- Output gear of a toy's drive and one half of its slip clutch: it turns the crank, but lets go at 0.12 N m when a child holds a leg.
- Datum: crank axis, z from the toy's middle plane.
- Runs on an acetal sleeve, 9.4 mm across at z = −2.6 and 9.6 at z = 6. The sleeve's 19 mm flange lies from z = 4.3 to 6 and has six radial ridges underneath. They reach down to z = 3.4 and out to 9.3 mm from the axis, with 0.8 mm tips and flanks at 35° to the face.
- A 12 N coil spring, 12.5 mm inside and 14.3 outside, presses toward +z from a seat at z = −4.6. It is 6.6 mm long when the clutch is engaged.
- A cap round the sleeve ends at z = −2.6.
- Driven 5:1 by an acetal pinion: 10 teeth, module 0.5, 20°, shift +0.3, 15 mm away, from z = 0.8 to 7.
- 104 rpm, greased; 200,000 a year.

The gear must turn the sleeve, yet climb off its ridges under overload. Six matching grooves in its web do this. They are 0.1 mm deeper than the ridges, and the web stays 0.1 mm off the flange, so the flanks alone carry the load and set the slip torque.

It has 50 teeth, 4 mm wide, from z = 2 to 6. When it slips it backs off about 0.8 mm toward the spring, and the long pinion keeps it in mesh. At 0.12 N m the teeth see 0.12/0.0125 = 9.6 N. On the tip of one tooth, 1.2 mm above a root 0.85 mm thick, that makes 6 × 9.6 × 1.2/(4 × 0.85²) = 24 MPa. PA6 takes that and runs well on the acetal pinion and sleeve.

A 20.2 mm recess swallows the flange, which keeps the clutch within the gear's own width. On the other side a 12 mm boss centres the spring and lengthens the 9.65 mm bore, so the gear doesn't tilt. It ends at z = −1, short of the cap even while slipping. The piece is injection moulded along its axis.

The model, in CadQuery:

```python
"""Crank gear. Free on the clutch hub; it drives through the grooves in its web, and backs off against the spring when a leg is held."""

import math
import cadquery as cq

DRAFT = 0.6
RUN = 0.2  # running clearance, on the diameter
MODULE = 0.5
WHEEL_TEETH = (36, 40, 50)
SHIFT, BACKLASH, DEDENDUM = 0.3, 0.14, 1.45  # the backlash comes off the wheels; contact ratio 1.17 with all play taken up
THIRD_Z = (2, 6)
CLUTCH_D, CLUTCH_FACE, CLUTCH_END, CLUTCH_SLEEVE, CLUTCH_BOSS = 19, 4.2, THIRD_Z[1], 9.4, 12
RIDGES, RIDGE_HIGH, RIDGE_TIP, RIDGE_FLANK = 6, 0.8, 0.8, 35
SEAT_TOP = -2.6


def polar(at, far, angle):
    return at[0] + far * math.cos(math.radians(angle)), at[1] + far * math.sin(math.radians(angle))


def slope(angle):
    return math.tan(math.radians(angle))


def post(at, z0, z1, d, draft=DRAFT):
    """A round post or hole, d across at z0, that widens by the draft toward z1."""
    long = abs(z1 - z0)
    cone = cq.Solid.makeCone(d / 2, d / 2 + long * slope(draft), long, cq.Vector(*at, z0), cq.Vector(0, 0, z1 - z0))
    return cq.Workplane(obj=cone)


def gear_sketch(teeth, shift, z):
    """Involute teeth at 20 degrees, one of them on X."""
    pitch_r, press = MODULE * teeth / 2, math.radians(20)
    base_r, root_r, tip_r = pitch_r * math.cos(press), pitch_r + MODULE * (shift - DEDENDUM), pitch_r + MODULE * (shift + 1)
    start = max(base_r, root_r)

    def half_tooth(r):
        angle = math.acos(base_r / r)
        thick = MODULE * (math.pi / 2 + 2 * shift * math.tan(press)) - (BACKLASH if shift < 0 else 0)
        return math.degrees(thick / (2 * pitch_r) + math.tan(press) - press - math.tan(angle) + angle)

    radii = start, 0.55 * start + 0.45 * tip_r, tip_r
    outline = cq.Workplane("XY", origin=(0, 0, z)).moveTo(*polar((0, 0), start, -half_tooth(start)))
    for k in range(teeth):
        middle, following = 360 * k / teeth, 360 * (k + 1) / teeth
        rising, falling = ([polar((0, 0), r, middle + way * half_tooth(r)) for r in radii][::-way] for way in (-1, 1))
        roots = [polar((0, 0), root_r, middle + half_tooth(start)), polar((0, 0), root_r, following - half_tooth(start))] if root_r < start else []
        outline = outline.threePointArc(*rising[1:]).lineTo(*falling[0]).threePointArc(*falling[1:])
        for point in [*roots, polar((0, 0), start, following - half_tooth(start))]:
            outline = outline.lineTo(*point)
    return outline.close()


def ridge(deeper, reach):
    """One of the clutch's radial ridges or, deeper, its groove, along X."""
    half_root, half_tip = (RIDGE_TIP / 2 + rise / slope(RIDGE_FLANK) for rise in (RIDGE_HIGH + 0.3, -deeper))
    top, bottom = CLUTCH_FACE + 0.3, CLUTCH_FACE - RIDGE_HIGH - deeper
    return (
        cq.Workplane("YZ", origin=(CLUTCH_SLEEVE / 2 - 0.5, 0, 0))
        .polyline([(-half_tip, bottom), (half_tip, bottom), (half_root, top), (-half_root, top)])
        .close()
        .extrude(reach)
        .intersect(cq.Workplane("XY").circle(reach).extrude(CLUTCH_END))
    )


low, high = THIRD_Z
bore = cq.Workplane("XY", origin=(0, 0, SEAT_TOP)).circle((CLUTCH_SLEEVE + RUN + 0.05) / 2).extrude(high - SEAT_TOP)
gear = (
    gear_sketch(WHEEL_TEETH[2], -SHIFT, low)
    .extrude(high - low)
    .union(post((0, 0), low, low - 3, CLUTCH_BOSS, -DRAFT))
    .faces("<Z")
    .edges()
    .chamfer(0.3)
    .cut(post((0, 0), CLUTCH_FACE, high + 1, CLUTCH_D + 1.2))
    .cut(bore)
)
groove = ridge(0.1, CLUTCH_D / 2 + 0.3)
for k in range(RIDGES):
    gear = gear.cut(groove.rotate((0, 0, 0), (0, 0, 1), 360 * k / RIDGES))

result = gear
```
